At the top of the right lower leg of a telescopic cart handle, this part joins the leg to a crossbar and guides the sliding upper leg. From the point where the bar's axis meets the leg's: the 25 mm lower tube ends 13 mm up; the 20 mm upper leg slides through it, with a 22.3 mm stop bush round it inside the tube; the 16 mm bar ends 15.5 mm inboard and has a 3 mm cross rivet at 47 mm; a finger slider needs the bar free from 62 mm inboard. A 7 mm latch plunger runs along the bar into the leg, and an M5 screw from the back, 12 mm down, must key tube and bush. A 65 N pull acts 329 mm up, against a lower guide 37 mm down, and a strap needs somewhere to hook on.

Two tubes cross here and a third slides through, which suits one moulding in glass-filled nylon.

A 25.25 mm socket takes the lower tube from below. Above it a lip 4 mm high narrows to 20.3 mm. The lip guides the upper leg and stops the bush when the handle is drawn out. With 52 mm between the two guides it takes 65 × 366/52 = 460 N, or about 6 MPa over its height.

A 23 mm arm reaches 54 mm inboard, short of the slider, and holds the bar in a socket 38.5 mm deep with one rivet right through. The plunger has a 7.3 mm hole. A boss at the back holds a threaded insert for the M5 screw, because the nylon's own thread would wear. Under the arm a 4.5 mm round loop takes the strap.

The part in OpenSCAD (millimetres):

```openscad
// Collar R. Joins a lower tube's top to the upper latch bar and guides the leg; the loop takes a strap.

$fn = 96;
eps = 0.01;

DRAFT = 1.0;  // moulded walls, degrees
CORE_DRAFT = 0.6;  // ribs, bores and deep cores
LEAD_IN = 0.5;  // at the mouths of seats and sockets
LEG_X = 124;
LOWER_D = 25;
// moulded sockets of the tubes at their narrowest
LOWER_SEAT = 25.25;
UPPER_GUIDE = 20.3;
BAR_SEAT = 16.15;
SLEEVE_R = 15.5;
ARM_R = 11.5;
ARM_END = 70;
COLLAR_FROM = -33;
COLLAR_TO = 17;
COLLAR_LIP = 4;
KEY_AT = -12;
KEY_SEAT = 18.5;
KEY_BOSS_D = 12;
KEY_HOLE = 5.2;
INSERT_D = 6;
INSERT_LENGTH = 5;
LOOP_D = 4.5;
LOOP = [[-48, -9], [-46, -26], [-14, -30]];
LOOP_BEND = 5;
LOOP_STAY = [-21, 3];  // the upright beside the sleeve: x and diameter
BAR_HALF = 108.5;
BAR_RIVET_X = 77;
SLIDER_HOLE = 3.1;
UPPER_HOLE = 7.3;

// The room of a moulded seat with this diameter at its floor, its draft and its lead-in.
// The mouth is at z = 0 and faces up.
module socket(diameter, depth) {
    floor_r = diameter / 2;
    rim = floor_r + (depth - LEAD_IN) * tan(CORE_DRAFT);
    rotate_extrude()
        polygon([[0, -depth], [floor_r, -depth], [rim, -LEAD_IN],
                 [rim + 2 * LEAD_IN, LEAD_IN], [0, LEAD_IN]]);
}

// The collar's arm, which takes the end of the latch bar.
module bar_arm() {
    translate([ARM_END - LEG_X, 0, 0])
        rotate([0, 90, 0])
            cylinder(r = ARM_R, h = LEG_X - ARM_END - SLEEVE_R + 6);
}

module bar_socket() {
    translate([ARM_END - LEG_X, 0, 0])
        rotate([0, -90, 0])
            socket(BAR_SEAT, BAR_HALF - ARM_END);
}

// The guide of the upper leg, and the socket of the lower tube under it.
module collar_bores() {
    translate([0, 0, COLLAR_TO])
        socket(UPPER_GUIDE, COLLAR_LIP + eps);
    translate([0, 0, COLLAR_FROM])
        rotate([180, 0, 0])
            socket(LOWER_SEAT, COLLAR_TO - COLLAR_LIP - COLLAR_FROM);
}

// Rib along the sleeve, its walls leaning in to both sides.
module rib() {
    width = 3.5;
    height = COLLAR_TO - COLLAR_FROM - 1;
    half = 1.5;
    inset = half * tan(DRAFT);
    translate([SLEEVE_R - 1 + width / 2, 0, (COLLAR_FROM + COLLAR_TO) / 2])
        rotate([90, 0, 0])
            hull()
                for (s = [0, 1])
                    mirror([0, 0, s])
                        linear_extrude(half, scale = [1 - 2 * inset / width, 1 - 2 * inset / height])
                            square([width, height], center = true);
}

module key_boss() {
    height = KEY_SEAT - SLEEVE_R + 3;
    translate([0, SLEEVE_R - 3, KEY_AT])
        rotate([-90, 0, 0])
            cylinder(r1 = KEY_BOSS_D / 2, r2 = KEY_BOSS_D / 2 - height * tan(DRAFT), h = height);
}

// Round bar along LOOP, with its corner bent to a radius.
module strap_loop() {
    first = LOOP[1] - LOOP[0];
    last = LOOP[2] - LOOP[1];
    heading = atan2(first[1], first[0]);
    end_heading = atan2(last[1], last[0]);
    turn = end_heading - heading;
    reach = LOOP_BEND * tan(turn / 2);
    centre = LOOP[1] - reach * [cos(heading), sin(heading)]
             + LOOP_BEND * [-sin(heading), cos(heading)];
    rotate([90, 0, 0]) {
        translate(LOOP[0])
            rotate([0, 90, heading])
                cylinder(d = LOOP_D, h = norm(first) - reach + eps);
        translate(centre)
            rotate(heading - 90)
                rotate_extrude(angle = turn)
                    translate([LOOP_BEND, 0])
                        circle(d = LOOP_D);
        translate(LOOP[2])
            rotate([0, 90, end_heading + 180])
                cylinder(d = LOOP_D, h = norm(last) - reach + eps);
    }
}

module loop_stay() {
    translate([LOOP_STAY[0], 0, LOOP[2][1] + 1])
        cylinder(d = LOOP_STAY[1], h = LOOP[0][1] - LOOP[2][1] - 1);
}

difference() {
    union() {
        translate([0, 0, COLLAR_FROM])
            cylinder(r = SLEEVE_R, h = COLLAR_TO - COLLAR_FROM);
        bar_arm();
        rib();
        key_boss();
        strap_loop();
        loop_stay();
    }
    bar_socket();
    collar_bores();
    translate([-LOWER_D, 0, 0])
        rotate([0, 90, 0])
            cylinder(d = UPPER_HOLE, h = LOWER_D);
    translate([0, 0, KEY_AT])
        rotate([-90, 0, 0])
            cylinder(d = KEY_HOLE, h = LOWER_D);
    translate([0, KEY_SEAT - INSERT_LENGTH, KEY_AT])
        rotate([-90, 0, 0])
            cylinder(d = INSERT_D, h = INSERT_LENGTH + eps);
    translate([BAR_RIVET_X - LEG_X, 0, 0])
        rotate([90, 0, 0])
            cylinder(d = SLIDER_HOLE, h = 2 * LOWER_D, center = true);
}
```
